A small motor's stator ring is made of twelve separately wound teeth, each a pack of sheets 22 mm long. Design the sheet. Datum is the motor's axis, with x along the tooth.

The ring may be 56 mm across outside; its bore is 32.8 mm, round an eight-pole rotor. Each tooth carries up to 0.14 mWb of alternating flux at up to 400 Hz. Its coil, 104 turns of wire 0.44 mm over the enamel, needs about 20 mm² on each side of the tooth, inside a 0.2 mm liner. An end insulator locates with a Ø1.4 peg, 2 mm long, at x 25.2. Resin moulded round the ring must not let it turn under 1.9 N m, and an earth pin Ø1.2 lies along the outside of one tooth.

Packs must reach the winding machine as single pieces, and neighbouring teeth must find each other as the ring closes. We need 528 sheets a motor, about 32 million a year.

At 400 Hz eddy currents call for thin sheet: 0.5 mm M400-50A, 44 to a pack. With 32 million a year, a stamping die that also stacks is the clear choice. Two dimples Ø1.2, 0.25 mm high, press each sheet into the one before it. Dimples in all 44 would also lock each pack to the pack before, so the dimpled sheet serves for only 43 of them. In the first sheet of each pack the die pierces both spots right through, Ø1.19, which leaves no pegs there and still takes those of the second sheet. The program builds that one as first_lamination, and the dimpled sheet as its result.

The tooth is 4.8 mm wide: 0.14 mWb over 4.8 × 22 mm is 1.3 T. The yoke is 2.3 mm deep at the joints. It carries about 0.58 of a tooth's flux there, so 1.6 T, which is as far as I go. Between them lies a slot 7.5 mm deep for the coil.

The tip widens to 7 mm and keeps the coil from sliding inward. It leaves a slot mouth of about 1.5 mm, no obstacle when the tooth is wound alone.

A round tongue of R0.6 on one joint face enters a socket 0.03 mm larger on the next tooth. A Ø1.5 hole takes the insulator's peg, and a half-round notch in the rim keys the core to the resin or takes the earth pin.

CAD program (CadQuery, mm):

```python
"""Tooth lamination."""

from math import cos, radians, sin, tan
import cadquery as cq

TEETH = 12
SHEET = 0.5
DIMPLE_D, DIMPLE_H, DIMPLE_PRESS = 1.2, 0.25, 0.01  # half-sheared dimples lock each sheet to the next in the die
TOOTH_DIMPLES = [(19, 0), (22.4, 0)]
CORE_D, BORE_D = 56, 32.8
TOOTH_W, TIP_W, TIP_X, YOKE_X = 4.8, 7, 17.3, 24.8
SLOT_R = 0.4
TONGUE_R, TONGUE_AT, TONGUE_PLAY = 0.6, 26.8, 0.03
NOTCH_D = 1.2  # keys the core to the resin; the top one takes the earth pin
PEG_D = 1.5
PEG_X = 25.2


def polar(r, angle):
    return r * cos(radians(angle)), r * sin(radians(angle))


def lean(height, draft):
    """How far a wall with this draft moves over this height."""
    return height * tan(radians(draft))


def dimpled_sheet(sheet, spots):
    """A lamination with a peg on its rear face and a pit in its front face at each spot."""
    pits = cq.Workplane("XY").pushPoints(spots).circle((DIMPLE_D - DIMPLE_PRESS) / 2).extrude(DIMPLE_H)
    pegs = cq.Workplane("XY", origin=(0, 0, SHEET)).pushPoints(spots).circle(DIMPLE_D / 2).extrude(DIMPLE_H)
    return sheet.cut(pits).union(pegs)


half = 180 / TEETH
side = [(15, TIP_W / 2), (TIP_X, TIP_W / 2), (TIP_X, TOOTH_W / 2), (YOKE_X, TOOTH_W / 2), (YOKE_X, lean(YOKE_X, half)), (30, lean(30, half))]
ring = cq.Workplane("XY").circle(CORE_D / 2).circle(BORE_D / 2).extrude(SHEET)
tongue = cq.Workplane("XY").pushPoints([polar(TONGUE_AT, half)]).circle(TONGUE_R).extrude(SHEET)
groove = cq.Workplane("XY").pushPoints([polar(TONGUE_AT, -half)]).circle(TONGUE_R + TONGUE_PLAY).extrude(SHEET)
notch = cq.Workplane("XY").center(CORE_D / 2, 0).circle(NOTCH_D / 2).extrude(SHEET)
peg_hole = cq.Workplane("XY").center(PEG_X, 0).circle(PEG_D / 2).extrude(SHEET)

tooth = (
    cq.Workplane("XY")
    .polyline([(x, -y) for x, y in side] + side[::-1])
    .close()
    .extrude(SHEET)
    .edges("|Z")
    .filter(lambda e: abs(abs(e.Center().y) - TOOTH_W / 2) < 0.01)
    .fillet(SLOT_R)
    .intersect(ring)
    .union(tongue)
    .cut(groove)
    .cut(notch)
    .cut(peg_hole)
)

result = dimpled_sheet(tooth, TOOTH_DIMPLES)
```
